- One of four driven wheels under a toy robot; it carries a rubber tyre.
- Datum: the middle of the tyre's width, on the axle's axis.
- Tyre: 22 mm outside, 7 mm wide, bore 16.4 mm before it is stretched on.
- Axle: 2 mm steel, knurled where the wheel sits; it must drive the wheel.
- A drive gear sits on the same axle. Its near face has to stand 4.7 mm from the datum, and nothing else holds it there.
- On the other side the gearbox wall is 4.8 mm from the datum.
- Room round the axis: 11.9 mm radius.
- Load: up to 3.7 N when one foot carries the robot, and 0.057 N m if one wheel takes the whole drive.
- Indoor floors, some water.
- 400,000 a year.

Besides carrying its tyre, the wheel has to space the gear. So its hub is longer than the rim: it runs from 4.5 mm on the wall's side, leaving 0.3 mm there, to 4.7 mm on the other, where the gear rests against it.

The 1.97 mm bore is pressed onto the knurl, which bites into the plastic and passes the torque over 9.2 mm of length. The rim is 17 mm across, so the tyre is stretched by 0.6 mm and grips. A flange 19 mm across and 1 mm thick stops it on one side.

Loads are small, so ABS will do, injection moulded. Hub and rim are joined by a 1.6 mm web in the middle, hollow from both sides. That keeps the walls thin and lets the mould part at the flange.

CAD program (FreeCAD, mm):

```python
"""Wheel."""

import FreeCAD as App
import Part
from FreeCAD import Vector

TIGHT = 0.03
RIM_D = 17
WHEEL_W = 7
AXLE_D = 2
TRAIN_X = 4.7

w, r = WHEEL_W / 2, RIM_D / 2
points = [((AXLE_D - TIGHT) / 2, -w - 1), (2.4, -w - 1), (2.5, -0.8), (r - 1.6, -0.8),
          (r - 1.5, -w - 1), (r + 1, -w - 1), (r + 1, -w), (r, -w), (r - 0.08, w),
          (r - 1.5, w), (r - 1.6, 0.8), (2.5, 0.8), (2.4, TRAIN_X), ((AXLE_D - TIGHT) / 2, TRAIN_X)]
profile = Part.Face(Part.makePolygon([Vector(x, 0, z) for x, z in points + points[:1]]))
wheel = profile.revolve(Vector(0, 0, 0), Vector(0, 0, 1), 360)

result = wheel
Part.show(result)
```
